An owner turns a dial on top of a mower, and a cam below raises the cutter. This part connects them. Heights are from its seat on the frame.
- Frame: bore from -23 to 0, narrowing upward from 12.5 to 12.1 mm; the seat is a ring 17.7 mm across.
- Cam, acetal: at its foot, from -59 to -47, the bore widens upward from 12.04 to 12.4 mm, and its flat recedes from 4.52 to 4.63 mm from the axis. An M5 × 10 screw with a 2 mm washer holds it from below.
- Bezel: underside at +9, hole 10.4 mm, 3 mm thick. It must keep the part from lifting.
- Dial, ASA: bore 9.9 mm from +15.4 to +21, with a flat 4.02 mm from the axis; below, a lead-in widens to 10.5 mm at +12.3. It must never come off.
- Dial and cam flats face the same way, so that the pointer reads true.
- Pull 130 N downward, torque 0.5 N m.
- Rain and clippings; 20,000 needed yearly.

The pull comes down on the frame, so the spindle has a collar 15.6 mm across. On the ring round the 12.1 mm mouth of the bore, 130 N makes about 2 MPa. The collar is 8.6 mm high and ends 0.4 mm under the bezel, which keeps it down without rubbing.

Below the collar the shaft is 12 mm, free in the frame. Its flat, 4.5 mm from the axis, drives the cam. The cam's flat leans away upward, so the lower end bears most. If only the lowest 4 mm carry the 0.5 N m, the edge of the flat presses with about 25 MPa, which acetal, yielding at about 65, holds. A hole 14 mm deep, threaded M5, takes the screw.

Above the collar it is 10 mm, a press fit of 0.1 mm in the dial. A second flat, on the same side, fixes the pointer to the cam. A smooth seat would not keep the dial on for good: the fit would grip 5 mm of length and hold about 160 N when new, and as the ASA creeps that falls below what a hand can pull. So five barbed rings are turned into the seat from +15.5 to +20.3, 1 mm apart, with grooves 0.3 mm deep, and the dial is pressed on with epoxy in the degreased grooves. Each groove slopes out downward, which leads the dial on, and ends square at its top, which keeps the set epoxy from slipping up. The epoxy meets the bore over 4 mm of length, about 100 mm² without the flat. At 3 MPa, a modest bond for epoxy on ASA, that holds about 300 N, and it doesn't depend on the squeeze that creep takes away. The flat carries the torque, so the rings need only resist the pull, and turning keeps their crests at 10 mm more closely than rolling a knurl would. The epoxy must fill the grooves level with their crests, as a thinner coat would not reach the bore all along, and it goes nowhere else: the dial runs 0.3 mm above the bezel, and a drop between them would lock it.

All of it is round about one axis but for the flats, so I turn it from 303 stainless, which cuts freely and resists rain.

The model, in CadQuery:

```python
"""Lift spindle. Its seat on the frame is at z = 245. Its two flats clock the pointer to the cam; barbed rings and epoxy hold the dial on."""

import cadquery as cq

WALL = 3
BEZEL_FLOOR = 254
CAM_Z = 186
CAM_HUB = 12
COLLAR_SEAT = 245
SPINDLE_TOP = 266
CAM_FLAT = 4.5
DIAL_FLAT = 4

SPINDLE_END, SPINDLE_SHOULDER, COLLAR_D, SPINDLE_HOLE = CAM_Z, BEZEL_FLOOR - 0.4, 15.6, 14
SPINDLE_FLATS = [(CAM_FLAT, CAM_Z + CAM_HUB + 0.1, SPINDLE_END), (DIAL_FLAT, BEZEL_FLOOR + WALL + 3, SPINDLE_TOP)]  # from the axis, shoulder, end
BARBS = [at for k in range(5) for z in [SPINDLE_TOP - 5.5 + k] for at in ((5, z), (4.7, z + 0.8), (5, z + 0.8))]  # radius, z: grooves for the dial's epoxy, square at the top

spindle = (
    cq.Workplane("XZ")
    .polyline([
        (0, SPINDLE_END), (5, SPINDLE_END), (6, SPINDLE_END + 1), (6, COLLAR_SEAT),
        (COLLAR_D / 2, COLLAR_SEAT), (COLLAR_D / 2, SPINDLE_SHOULDER), (5, SPINDLE_SHOULDER),
        *BARBS, (5, SPINDLE_TOP - 0.5), (4.5, SPINDLE_TOP), (0, SPINDLE_TOP),
    ])
    .close()
    .revolve(360, (0, 0, 0), (0, 1, 0))
)

spindle = spindle.cut(cq.Workplane("XY", origin=(0, 0, SPINDLE_END)).circle(5 / 2).extrude(SPINDLE_HOLE))  # M5

for x, shoulder, end in SPINDLE_FLATS:
    spindle = spindle.cut(
        cq.Workplane("XY", origin=(0, 0, shoulder)).center(x + 9 / 2, 0).rect(9, 18).extrude(end - shoulder)
    )

result = spindle
```
